Clamps a drone's motor pod to its arm tube.
- The tube is 40 mm across and ends 47 mm behind the rotor's axis. It has a 3.2 mm hole in its top, 76 mm behind that axis.
- The pod cradles the tube's lower half as far back as 96 mm. Its flat top lies 1 mm below the tube's axis, with M3 threads 76 and 89 mm behind the rotor, 26 mm to either side.
- The pod must neither slide nor turn on the tube, even if the grip slackens.
- At 150 N of lift, each screw takes less than 60 N.
- 6,000 a year, for outdoor use with pesticide and washing down.

Nothing here changes along the tube, so the cap is one section, extruded in 6063-T6 and sawn to 48 mm. It needs no draft, and its whole length bears on the tube.

The section is a half ring of 40.1 mm bore and 2.5 mm wall, with a flat ear on each side reaching 31 mm out. It stops 1 mm above the tube's axis. With the pod 1 mm below, that leaves a 2 mm gap, so the screws squeeze the tube before the faces can meet. The ears are 4 mm thick, ample for 60 N a screw.

Friction alone could slacken. A ridge 9 mm wide along the crown thickens the wall to about 3.5 mm for an M3 thread, and a screw there enters the tube's hole as a positive stop.

The five holes are drilled in a jig. Corners are rounded by 0.5 mm, and the part is anodised.

CAD program (FreeCAD, mm):

```python
"""Pod cap."""

from math import sqrt

import FreeCAD as App
import Part
from FreeCAD import Vector

DOWN = Vector(0, 0, -1)
RIGHT = Vector(1, 0, 0)
CLEAR = {3: 3.4, 4: 4.5, 5: 5.5}
TUBE_D = 40
SEAT_R = TUBE_D / 2 + 0.05
SPLIT = 1  # half the gap of a two-piece clamp
CAP_TOP = 23.5
POD_T = 2.5
POD_TAIL, POD_TUBE_END, POD_EAR_Y, POD_EAR_Z = -96, -47, 31, 5
POD_SCREWS = [(x, y) for x in (-89, -76) for y in (-26, 26)]
POD_PIN_X = -76


def rod(start, way, d, length):
    return Part.makeCylinder(d / 2, length, start, way)


def pod_cap_section(x):
    outer_r = SEAT_R + POD_T
    boss_y = 9 / 2
    seat_y = sqrt(SEAT_R**2 - SPLIT**2)
    ear_root_y = sqrt(outer_r**2 - POD_EAR_Z**2)
    boss_root_z = sqrt(outer_r**2 - boss_y**2)
    mid = outer_r / sqrt(2)

    right = [
        Vector(x, seat_y, SPLIT),
        Vector(x, POD_EAR_Y, SPLIT),
        Vector(x, POD_EAR_Y, POD_EAR_Z),
        Vector(x, ear_root_y, POD_EAR_Z),
    ]
    boss = [
        Vector(x, boss_y, boss_root_z),
        Vector(x, boss_y, CAP_TOP),
        Vector(x, -boss_y, CAP_TOP),
        Vector(x, -boss_y, boss_root_z),
    ]
    left = [Vector(p.x, -p.y, p.z) for p in reversed(right)]

    edges = [
        *Part.makePolygon(right).Edges,
        Part.Arc(right[-1], Vector(x, mid, mid), boss[0]).toShape(),
        *Part.makePolygon(boss).Edges,
        Part.Arc(boss[-1], Vector(x, -mid, mid), left[0]).toShape(),
        *Part.makePolygon(left).Edges,
        Part.Arc(left[-1], Vector(x, 0, SEAT_R), right[0]).toShape(),
    ]
    return Part.Face(Part.Wire(edges))


POD_CAP = (POD_TAIL + 1, POD_TUBE_END)
POD_CAP_HOLES = [
    *[rod(Vector(x, y, POD_EAR_Z), DOWN, CLEAR[3], 6) for x, y in POD_SCREWS],
    rod(Vector(POD_PIN_X, 0, CAP_TOP), DOWN, 3, 5),
]

part = pod_cap_section(POD_CAP[0]).extrude(RIGHT * (POD_CAP[1] - POD_CAP[0]))
part = part.makeFillet(0.5, [e for e in part.Edges if e.BoundBox.XLength > 1])
part = part.cut(POD_CAP_HOLES)

result = part
Part.show(result)
```
